One side of a robot's wrist housing is open for its wiring and needs a lid. Positions are from the tilt axis, in mm, forward and up. The housing's flat face is rounded to a 59 mm radius about that axis and tapers slightly to its rear end at −354. M4 threads lie at −335, −267, −199, −131 and −63, at heights of ±44, ±46.5, ±47.5, ±48.5 and ±49.5; there is no room for more nearer the axis. A 42 mm hub on the axis stands 13 mm out of the face, with leads wound round it to 88 mm. The seal is soft closed-cell foam, 1.5 mm thick, that needs a squeeze of a quarter to a half. A hose mount with one M4 screw goes on the outside at (−63, 6). The wrist works in wet grinding dust. Output is 900 robots a year.

The last screws sit 63 mm short of the tilt axis, so the lid's round end reaches 121 mm past them with nothing to hold it down. It must be stiff, and its seal must not be over-squeezed at the screws.

A domed A356 sand casting with a 4 mm wall gives the stiffness, at a pattern cost that suits 900 a year. The crest stands 19 mm above the housing's face, which leaves 2 mm over the hub.

Round each of the ten screws I leave a pip 7 mm across and 1 mm high when the rim is milled. The pips rest on the housing, so the foam there is squeezed by a third however hard the screws are tightened, and the rim isn't bent. The heads sit in scoops open to the side. A boss inside gives the hose mount 8 mm of thread. The hole goes right through the lid, so the mount's screw must go in with sealing thread lock to keep the wet dust out.

The model, in build123d:

```python
"""Wrist cover. x is forward and z up; the tilt axis runs along y at x = 805, z = 0. The housing's face is at y = -66, and the outside is toward -y."""

import math
from functools import cache
from typing import NamedTuple
from build123d import *

THREAD = {3: (0.5, 3.4, 5.5, 2.5, 6.5), 4: (0.7, 4.5, 7, 3, 8), 5: (0.8, 5.5, 8.5, 4, 9.5), 6: (1, 6.6, 10, 5, 11), 8: (1.25, 9, 13, 6, 14),
          10: (1.5, 11, 16, 8, 17.5), 12: (1.75, 13.5, 18, 10, 20), 16: (2, 18, 24, 14, 34)}  # pitch, clearance hole, head, key, counterbore


def sign(way):
    return 1 if way[0] == "+" else -1


def point(axis, level, at=(0, 0)):
    """The point at a level along an axis; at gives the other two coordinates in order."""
    k = "XYZ".index(axis)
    return Vector(*at[:k], level, *at[k:])


def polar(r, angle, at=(0, 0)):
    return at[0] + r * math.cos(math.radians(angle)), at[1] + r * math.sin(math.radians(angle))


class Screws(NamedTuple):
    """Like screws with their heads toward way: the thread starts at level face, the heads bear at level seat."""
    d: int
    length: int
    way: str
    face: float
    seat: float
    spots: list
    kind: str = "ISO4762"
    through: float = 0  # thickness of a wall that is tapped right through
    more: float = 0  # thread beyond what the screw needs, where some of the holes run out

    @property
    def tap_depth(self):
        return self.through or math.ceil(self.length - sign(self.way) * (self.seat - self.face) + 2 * THREAD[self.d][0]) + self.more

    @property
    def drill_depth(self):
        return self.through or math.ceil(self.tap_depth + 2 * THREAD[self.d][0])


FOREARM_L = 805
WRIST_C = (FOREARM_L, 0)
STOCK = 2
COVER_WALL = 4
COVER_EAR = 6
GAP = 0.8
PIP_H = 1


def cover_screws(d, way, face, ears, more=0):
    return Screws(d, 16, way, face, face + sign(way) * (GAP + COVER_EAR), [e[:2] for e in ears], more=more)


WRIST_R = 60
RIGHT_Y = -66
WRIST_TOP = -85
WRIST_EDGE = [(478, -28, 28), (*WRIST_C, WRIST_R), (478, 28, 28)]
WRIST_RIM = [(u, v, r - 1.5) for u, v, r in WRIST_EDGE]
WRIST_CREST = [(488, -24, 14), (*WRIST_C, 42), (488, 24, 14)]
WRIST_EARS = [(470 + 68 * k, s * z, s * (90 if k else 118)) for k, z in enumerate((44, 46.5, 47.5, 48.5, 49.5)) for s in (1, -1)]
RIGHT_COVER_SCREWS = cover_screws(4, "-Y", RIGHT_Y, WRIST_EARS, 1)
WRIST_PIP = 7
MOUNT_SLOT = (5.5, 1.5, 3.5)
COVER_MOUNT_SCREW = Screws(4, 8, "-Y", WRIST_TOP, WRIST_TOP - MOUNT_SLOT[1], [(742, 6)], through=8)


def plane(axis, level):
    """The sketch plane square to an axis; its u and v are the other two axes in order."""
    return {"X": Plane.YZ.offset(level), "Y": Plane.XZ.offset(-level), "Z": Plane.XY.offset(level)}[axis]


def band(circles, grow=0):
    """The closed outline of arcs and tangents round circles."""
    circles = [(Vector(u, v), r + grow) for u, v, r in circles]
    if len(circles) == 1:
        return Wire.make_circle(circles[0][1], Plane(circles[0][0]))
    normals = []
    for (a, r), (b, s) in zip(circles, circles[1:] + circles[:1]):
        way, lean = (b - a).normalized(), (r - s) / (b - a).length
        normals.append(way * lean + Vector(way.Y, -way.X) * math.sqrt(1 - lean * lean))
    edges = []
    for k, (centre, r) in enumerate(circles):
        before, after, (on, s) = normals[k - 1], normals[k], circles[(k + 1) % len(circles)]
        edges.append(Edge.make_tangent_arc(centre + before * r, Vector(-before.Y, before.X), centre + after * r))
        edges.append(Edge.make_line(centre + after * r, on + after * s))
    return Wire(edges)


def lofted(axis, sections, ruled=False):
    """A solid through sections (level, circles) or (level, circles, grow)."""
    return Solid.make_loft([plane(axis, level) * band(*rest) for level, *rest in sections], ruled)


def prism(axis, circles, a, b, grow=0, draft=0):
    """An outline extruded from level a to level b; with draft it narrows toward b."""
    if draft:
        return lofted(axis, [(a, circles, grow), (b, circles, grow - abs(b - a) * math.tan(math.radians(draft)))], True)
    return Solid.extrude(plane(axis, a) * Face(band(circles, grow)), point(axis, b - a))


def turned(axis, profile, at=(0, 0)):
    """A closed profile (radius, level) revolved about an axis."""
    face = Face(Wire.make_polygon([point(axis, level, (at[0] + r, at[1])) for r, level in profile]))
    return Solid.revolve(face, 360, Axis(point(axis, 0, at), point(axis, 1)))


def disc(axis, d, a, b, at=(0, 0), draft=0):
    return turned(axis, [(0, a), (d / 2, a), (d / 2 - abs(b - a) * math.tan(math.radians(draft)), b), (0, b)], at)


def between(foot, crest, lean):
    return [tuple(p + (q - p) * lean for p, q in zip(low, high)) for low, high in zip(foot, crest)]


def dome(axis, foot, crest, a, b, wall=0):
    """A pillow from the outline foot at level a to the flat crest at level b; with wall, the room inside it."""
    out, sections = math.copysign(1, b - a), []
    a, b = a - out * bool(wall), b - out * wall
    for turn in map(math.radians, range(0, 91, 15)):
        rise, lean = 0.92 * math.sin(turn) + 0.08 * (1 - math.cos(turn)), 0.88 * (1 - math.cos(turn)) + 0.12 * math.sin(turn)
        sections.append((a + (b - a) * rise, between(foot, crest, lean), -wall * (1 - 0.7 * lean)))
    return lofted(axis, sections)


def cut(*solids):
    """Takes solids, or lists of them, out of the part that is being built."""
    for item in solids:
        add(item, mode=Mode.SUBTRACT)


def beyond(way, level):
    """All that lies past a level: what a facing cut takes."""
    return disc(way[1], 2400, level, level + sign(way) * 400)


def tapped(screws):
    """The threads of a set of screws, with the drilled depth under them."""
    axis, down, r = screws.way[1], -sign(screws.way), screws.d / 2
    top, thread, floor, core = screws.face - down * 0.01, screws.face + down * screws.tap_depth, screws.face + down * screws.drill_depth, r - THREAD[screws.d][0] / 2
    steps = [(r, thread + down * 0.01), (0, thread + down * 0.01)] if screws.through else [(r, thread), (core, thread), (core, floor), (0, floor + down * 0.6 * core)]
    return [turned(axis, [(0, top), (r, top), *steps], at) for at in screws.spots]


def cleared(screws, top=None):
    """The clearance holes of a set of screws, counterbored from level top."""
    up, (_, hole, _, _, bore) = sign(screws.way), THREAD[screws.d]
    head = [(hole / 2, screws.seat + up), (0, screws.seat + up)] if top is None else [(hole / 2, screws.seat), (bore / 2, screws.seat), (bore / 2, top + up), (0, top + up)]
    return [turned(screws.way[1], [(0, screws.face - up), (hole / 2, screws.face - up), *head], at) for at in screws.spots]


def posts(axis, spots, d, a, b, draft=0):
    return [disc(axis, d, a, b, at[:2], draft) for at in spots]


def scallops(screws, ears, top, wall=0):
    """The recesses for a cover's screw heads; with wall, the bosses behind them."""
    r = THREAD[screws.d][4] / 2 + 0.5 + wall
    start = screws.face - sign(screws.way) * 4 if wall else screws.seat
    return [prism(screws.way[1], [(u, v, r), (*polar(24, out, (u, v)), r + 3)], start, top, draft=-2.5) for u, v, out in ears]


def cover_casting(skin, room, screws, ears, top):
    """A cover's outside with the recesses for its screws, and its hollow with their bosses."""
    with BuildPart() as hollow:
        add(room)
        cut(*scallops(screws, ears, top, COVER_WALL))
    with BuildPart() as cover:
        add(skin)
        cut(scallops(screws, ears, top))
    return cover.part, hollow.part


def dome_casting(foot, crest, top, screws, ears):
    axis, up = screws.way[1], sign(screws.way)
    rim = screws.face + up * (GAP - STOCK)
    return cover_casting(dome(axis, foot, crest, rim, top), dome(axis, foot, crest, rim, top, COVER_WALL), screws, ears, top + up)


def machined_cover(casting, screws, ears, pip=0):
    """With pip, it stands on a pip of that diameter round each screw."""
    axis, up, (skin, room) = screws.way[1], sign(screws.way), casting
    rim = screws.face + up * (PIP_H if pip else GAP)
    with BuildPart() as cover:
        add(skin)
        cut(room, beyond("+-"[up > 0] + axis, rim))
        if pip:
            add(posts(axis, ears, pip, rim, screws.face))
        cut(cleared(screws._replace(spots=[e[:2] for e in ears])))
    return cover.part


@cache
def wrist_cover_casting():
    skin, room = dome_casting(WRIST_RIM, WRIST_CREST, WRIST_TOP, RIGHT_COVER_SCREWS, WRIST_EARS)
    with BuildPart() as hollow:
        add(room)
        cut(posts("Y", COVER_MOUNT_SCREW.spots, 14, WRIST_TOP, WRIST_TOP + COVER_MOUNT_SCREW.through, 5))
    return skin, hollow.part


@cache
def make_wrist_cover():
    with BuildPart() as cover:
        add(machined_cover(wrist_cover_casting(), RIGHT_COVER_SCREWS, WRIST_EARS, WRIST_PIP))
        cut(tapped(COVER_MOUNT_SCREW))
    return cover.part


result = make_wrist_cover()
```
